In this switch drive a crank first turns idle and then takes a trigger along. The pin that does this is yours. It runs parallel to the crank's shaft, 32 mm from its axis, and is fixed rigidly in the crank's two steel side plates.

Along the pin, from the rear face of the drive's front plate:
- trigger: 3.5 to 13.0 mm, with a curved slot 12.4 mm wide in which the pin slides
- cam: 13.5 to 19.9 mm, 12.1 mm hole; the pin turns it with the crank
- front side plate: 32.7 to 39.0 mm, 16.1 mm hole
- rear side plate: 65.0 to 71.4 mm, 16.1 mm hole, free behind

The pin should also keep the side plates 26 mm apart.

At the slot's end it pushes with 80 N m / 32 mm = 2.5 kN. Expect 1,000 operations, indoors, from -25 to 40 °C, and 3,000 pins a year.

The pin is held at one end and pushes at the other, so it gets thicker toward the side plates. It is turned from S355, which can be welded to them without preheating, and is zinc plated after welding.

Between the side plates it is 19.05 mm in diameter and 26 mm long, and its two shoulders set their distance. Through both plates it is 15.94 mm. It stands 4 mm out at the rear, which gives the fillet weld a corner.

The 15.94 mm diameter continues to the cam, because a thinner pin would bend more over that free length. From there it is 11.94 mm, to fit the cam's hole and slide in the slot. It ends 1 mm past the trigger and 2.5 mm short of the front plate.

Without any help from the cam, the step to 11.94 mm is the weakest place: 2.5 kN x 11.6 mm = 29 N m, or about 174 MPa. That is half the steel's yield strength.

The part in FreeCAD (millimetres):

```python
"""Driver pin. z runs forward from its rear end, which lies 75.35 mm behind the front plate's rear face."""

import FreeCAD as App
import Part
from FreeCAD import Vector

PLATE = 3.42
HEAVY = 6.35
LEVER_T = 9.53
PLAY = 0.06
NOSE_Y = 348
STUD_L = 30
PILLAR_L = 87
BLACK_Y = -NOSE_Y
REAR_Y = BLACK_Y - PLATE - STUD_L
FRONT_Y = REAR_Y - PLATE - PILLAR_L
BUSH_T = 1.5
DRIVER_D = 16
CRANK_PIN_D = 12
SPRING_Y = FRONT_Y + 52
CHEEK_GAP = 26
LINK_GAP = 0.5
STAND_OFF = 2 * BUSH_T + LINK_GAP
TRIGGER_Y = FRONT_Y + STAND_OFF + LEVER_T
BEAM_Y = TRIGGER_Y + LINK_GAP + HEAVY
CHEEK_Y = (SPRING_Y - CHEEK_GAP / 2, SPRING_Y + CHEEK_GAP / 2 + HEAVY)


def length_of(steps):
    return sum(step[1] for step in steps)


DRIVER_PIN = [(DRIVER_D - PLAY, HEAVY + 4), (19.05, CHEEK_GAP), (DRIVER_D - PLAY, CHEEK_Y[0] - BEAM_Y), (CRANK_PIN_D - PLAY, BEAM_Y - TRIGGER_Y + LEVER_T + 1)]


def contour(steps, edge=0.5):
    """Corners (radius, z) of a turned piece; ends and shoulders are chamfered."""
    points, z = [], 0
    for k, (d, length) in enumerate(steps):
        r = d / 2
        if k == 0 or steps[k - 1][0] < d:
            points += [(r - edge, z), (r, z + edge)]
        else:
            points.append((r, z))
        z += length
        if k == len(steps) - 1 or steps[k + 1][0] < d:
            points += [(r, z - edge), (r - edge, z)]
        else:
            points.append((r, z))
    return points


def turned(steps):
    corners = [(0, 0), *contour(steps), (0, length_of(steps)), (0, 0)]
    profile = Part.Face(Part.makePolygon([Vector(r, 0, z) for r, z in corners]))
    return profile.revolve(Vector(0, 0, 0), Vector(0, 0, 1), 360)


result = turned(DRIVER_PIN)
Part.show(result)
```
